Please design the cushion for the right half of a hip belt that carries a worn arm-support frame. The frame puts about 60 N on this side, through a socket 87 mm from the belt's back edge.

The cushion lies between a 2 mm cloth cover and a 2 mm lining, both glued to it. Measured forward from the back edge, the cover's lower and upper edges are at these heights: 42 and 128 mm at the start, 12 and 121 near 95, 0 and 99 near 190, 1 and 103 near 245, 25 and 116 at 330, and 38 and 121 at the front middle, 454 mm along.

A hook patch on the cover's inner face starts at 414 mm. It has to lie flat on the other half of the belt, which reaches 60 mm past the front middle inside this one, to 394 mm. Sweat, dust and washing are normal. We need 1,000 a year.

The cushion has to spread a hip load without getting in the way of the front closure. I use 6 mm EVA foam, cut on a steel-rule die. The piece is flat and bends round the hip when it is worn, so it needs no forming mould.

Its upper and lower edges follow the cover's, so that cover, foam and lining can be glued as one flush stack. The tall part, about 110 mm near the socket, puts foam behind the place where the load enters.

The foam ends square at 390 mm, 64 mm before the front middle. That leaves 24 mm between foam and hook patch, and 4 mm between foam and the end of the belt's other half. If it ran to the front, it would cover the patch, and the belt couldn't close. The two back corners are rounded, at 30 and 35 mm, so that no sharp corner digs in or peels there. The square end would leave two sharp corners at the front, so these are rounded too, at 10 mm. The lining is cut to the same outline, so its corners are round as well.

The part in FreeCAD (millimetres):

```python
"""Right belt pad, drawn bent as it is worn. x starts forward from the back edge, heights run along -y, and z points inward from the cover."""

import FreeCAD as App
import Part
from FreeCAD import Vector
from math import cos, degrees, radians, sin, tan


def outline(corners):
    """The face inside corners (x, y, radius)."""
    points, turns = [Vector(x, y, 0) for x, y, r in corners], []
    for k, (point, corner) in enumerate(zip(points, corners)):
        a = (points[k - 1] - point).normalize()
        b = (points[(k + 1) % len(points)] - point).normalize()
        r, half = corner[2], a.getAngle(b) / 2
        middle = (a + b).normalize()
        turns.append([point + a * (r / tan(half)), point + middle * (r / sin(half) - r), point + b * (r / tan(half))])
    edges = []
    for this, after in zip(turns, turns[1:] + turns[:1]):
        edges.append(Part.Arc(*this).toShape())
        if (after[0] - this[-1]).Length > 1e-6:
            edges.append(Part.LineSegment(this[-1], after[0]).toShape())
    return Part.Face(Part.Wire(edges))


def curled(face, angle, radius, thick):
    """A face that starts at x = 0, wrapped over one bend: the part of a tube that a wedge of its outline cuts out."""
    half, box = radians(angle) / 2, face.BoundBox
    inner, outer = radius - thick, radius
    edges = face.OuterWire.OrderedEdges

    def seen(edge, depth):
        first, last = edge.ParameterRange
        points = [edge.valueAt(first + (last - first) * k / 8) for k in range(1, 8)]
        points = [edge.firstVertex().Point, *points, edge.lastVertex().Point]
        run = points[-1] - points[0]
        square = isinstance(edge.Curve, Part.Line) and min(abs(run.x), abs(run.y)) < 1e-6
        points = [Vector(depth * tan(p.x / radius - half), p.y, -depth) for p in points]
        if square:
            return Part.LineSegment(points[0], points[-1]).toShape()
        curve = Part.BSplineCurve()
        curve.interpolate(Points=points, Parameters=[float(k) for k in range(9)])
        return curve.toShape()

    def wall(a, b):
        if isinstance(a.Curve, Part.Line):
            a0, a1 = a.firstVertex().Point, a.lastVertex().Point
            b0, b1 = b.firstVertex().Point, b.lastVertex().Point
            return Part.Face(Part.makePolygon([a0, a1, b1, b0, a0]))
        return Part.makeRuledSurface(a, b)

    near, far = [[seen(edge, depth) for edge in edges] for depth in (0.8 * inner * cos(half), outer + 1)]
    walls = [wall(a, b) for a, b in zip(near, far)]
    ends = [Part.Face(Part.Wire(end)) for end in (near, far)]
    wedge = Part.Solid(Part.Shell(walls + ends))

    y0, y1 = box.YMin - 1, box.YMax + 1
    section = Part.makePolygon([Vector(0, y0, inner), Vector(0, y1, inner), Vector(0, y1, outer), Vector(0, y0, outer), Vector(0, y0, inner)])
    tube = Part.Face(section).revolve(Vector(0, 0, 0), Vector(0, 1, 0), 360)
    place = App.Placement(Vector(0, 0, radius), App.Rotation(Vector(0, 1, 0), -angle / 2))
    return [solid.transformed(place.toMatrix()) for solid in tube.common(wedge).Solids]


def bent(path, face, thick):
    """The face as a sheet over its path of runs (mm) and bends (angle, radius), which fold toward +z."""
    s, lies, rest, parts = 0, App.Placement(), face, []
    for step in path:
        bend = isinstance(step, tuple)
        run = step[1] * radians(step[0]) if bend else step
        box = face.BoundBox
        strip = Part.makeBox(run + 1, box.YLength + 2, 2, Vector(s - 1, box.YMin - 1, -1))
        here, rest = rest.common(strip), rest.cut(strip)
        for part in here.Faces:
            part = part.translated(Vector(-s, 0, 0))
            solids = curled(part, *step, thick) if bend else [part.extrude(Vector(0, 0, thick))]
            parts += [solid.transformed(lies.toMatrix()) for solid in solids]
        if bend:
            angle, radius = step
            lies = lies * App.Placement(Vector(0, 0, 0), App.Rotation(Vector(0, 1, 0), -angle), Vector(0, 0, radius))
        else:
            lies = lies * App.Placement(Vector(run, 0, 0), App.Rotation())
        s += run
    return parts[0].multiFuse(parts[1:], 1e-5).removeSplitter().Solids[0]


SOCKET_X = 197
SOCKET_Y = 68
SOCKET_D = 15

THIN_WEB = 1
LINING = 2
BELT_INSIDE, BELT_CLOTH, BELT_START, BELT_CORNER = 8, 2, 48, 35
BELT_CORNER_R, BELT_HIP, BELT_FRONT_Y, BELT_FRONT_R = 25, (24, 14), -104, 700
POCKET_THICK = 2
POCKET_R = (SOCKET_D + POCKET_THICK) / 2


def belt_path(front_r):
    """Round the hip into the front's arc, up to the middle."""
    turn = App.Rotation(Vector(0, 0, 1), -BELT_CORNER)
    inward = turn.multVec(Vector(0, -1, 0))
    hip = Vector(SOCKET_X, SOCKET_Y, 0) + turn.multVec(Vector(BELT_HIP[1], -(BELT_CLOTH + POCKET_THICK / 2 + POCKET_R), 0))
    reach = hip - Vector(0, BELT_FRONT_Y + BELT_FRONT_R, 0)
    radius = (front_r ** 2 - reach.Length ** 2) / (2 * (front_r + reach.dot(inward)))
    left = degrees((reach + inward * radius).getAngle(Vector(0, -1, 0)))
    half_hip = ((180 - BELT_CORNER - left) / 2, radius)
    path = [BELT_START, (BELT_CORNER, BELT_CORNER_R), sum(BELT_HIP), half_hip, half_hip, (left, front_r)]
    return path, sum(step[1] * radians(step[0]) if isinstance(step, tuple) else step for step in path)


OVER_PATH, OVER_MIDDLE = belt_path(BELT_FRONT_R + BELT_CLOTH + 2 * THIN_WEB)
BELT_TOP = [(0, 128, 35), (50, 131, 60), (100, 120, 150), (180, 98, 120), (240, 102, 200), (330, 117, 300)]
BELT_BOTTOM = [(0, 42, 30), (90, 12, 200), (160, 0, 200), (245, 0, 120), (330, 26, 300)]

PAD_FRONT_R = 10  # on both front corners, so that they don't dig in or peel
PAD_FRONT = OVER_MIDDLE - 64


def front_corner(last, middle_y):
    """Where the pad's front edge meets the line from the last corner to the middle."""
    x, y, r = last
    return PAD_FRONT, y + (middle_y - y) * (PAD_FRONT - x) / (OVER_MIDDLE - x), PAD_FRONT_R


PAD_OUTLINE = [*BELT_TOP, front_corner(BELT_TOP[-1], 122), front_corner(BELT_BOTTOM[-1], 40), *reversed(BELT_BOTTOM)]
PAD_FACE = outline([(x, -y, r) for x, y, r in PAD_OUTLINE])

result = bent(OVER_PATH, PAD_FACE, BELT_INSIDE - LINING)
Part.show(result)
```
